Carries 16 N m from a hand lever down to the ball of a vacuum valve. Heights are from the pipe's axis.

- Ball: 40 mm across, with a slot 6 mm wide, floor at 15.
- Housing: an 11.2 mm hole from 23 to 26.5. A PTFE thrust washer, 1 mm thick and 15 mm across, lies under it.
- Pressure of 16 bar must not be able to drive the stem out.
- O-ring 9 × 1.5 inside that hole; packing from 26.5 to 30; a guide bush with an 11 mm bore from 30 to 44.4.
- Lever: 3 mm thick, underside at 44.5, lying across the ball's slot. Its hole is 10.2 mm round with flats 7 mm apart. Above it come a 2 mm washer and an M10×1.25 nut, 8 mm high.
- Vacuum, no grease, 150 °C. Yearly need: 2,000.

The lever's hole decides the material. Torque presses on the ends of two flats, 3 mm high: 16,000 / (2 × 3 × 3.6² / 3) = about 620 MPa. 316 yields at 205; 17-4PH aged to H1150 holds 725. It is turned from aged bar, and flats and tang are milled.

From the bottom:
- The tang is 5.9 mm thick and starts at 16, 1 mm above the slot's floor.
- The 15 mm shoulder is wider than the housing's hole, so the stem goes in from inside and cannot be blown out.
- The journal is 10.95 mm, a close fit in the bush and clear of the housing.
- The groove, 9 mm across and 2 mm wide, squeezes the O-ring 27% in the 11.2 mm hole. Torsion there is 16 × 16,000 / (π × 9³) = 112 MPa.
- The flats are 6.95 mm apart. The thread starts 3 mm above the lever's seat, so the lever bears on plain metal.

CAD program (OpenSCAD, mm):

```openscad
// Stem.

$fn = 96;

BREAK = 0.2;
THREAD_LEAD = 0.8;
PLAY = 0.1;  // clearance of an easy fit
FIT = 0.05;  // clearance of a close fit
THRUST_TOP = 23;
SLOT_W = 6;
STEM_THREAD = 10;
STEM_TOP = 57;
JOURNAL_D = 11;
LEVER_FLATS = 7;
STEM_D = JOURNAL_D - FIT;
STEM_FLATS = LEVER_FLATS - FIT;
TANG_LOW = 16;
SHOULDER_D = 15;
SHOULDER_LOW = 20.5;
THRUST_T = 1;
STEM_GROOVE_D = 9;
STEM_GROOVE_LOW = 24.2;
STEM_GROOVE_W = 2;
LEVER_AT = 44.5;
eps = 0.01;

// Shoulder and journal, with the groove
module journal() {
    rotate_extrude()
        polygon([
            [0, TANG_LOW],
            [SHOULDER_D / 2, TANG_LOW],
            [SHOULDER_D / 2, THRUST_TOP - THRUST_T],
            [STEM_D / 2, THRUST_TOP - THRUST_T],
            [STEM_D / 2, STEM_GROOVE_LOW],
            [STEM_GROOVE_D / 2, STEM_GROOVE_LOW],
            [STEM_GROOVE_D / 2, STEM_GROOVE_LOW + STEM_GROOVE_W],
            [STEM_D / 2, STEM_GROOVE_LOW + STEM_GROOVE_W],
            [STEM_D / 2, LEVER_AT - BREAK],
            [STEM_D / 2 - BREAK, LEVER_AT],
            [0, LEVER_AT]
        ]);
}

// Threaded end, rooted in the journal
module thread() {
    rotate_extrude()
        polygon([
            [0, LEVER_AT - eps],
            [STEM_THREAD / 2, LEVER_AT - eps],
            [STEM_THREAD / 2, STEM_TOP - THREAD_LEAD],
            [STEM_THREAD / 2 - THREAD_LEAD, STEM_TOP],
            [0, STEM_TOP]
        ]);
}

module stem() {
    difference() {
        journal();
        // Tang, across the ball's bore
        for (side = [-1, 1])
            translate([side * (SLOT_W - PLAY + SHOULDER_D) / 2, 0, SHOULDER_LOW / 2])
                cube([SHOULDER_D, SHOULDER_D, SHOULDER_LOW], center = true);
    }
    // Flats, along the lever
    intersection() {
        thread();
        linear_extrude(STEM_TOP + eps)
            square([STEM_D, STEM_FLATS], center = true);
    }
}

stem();
```
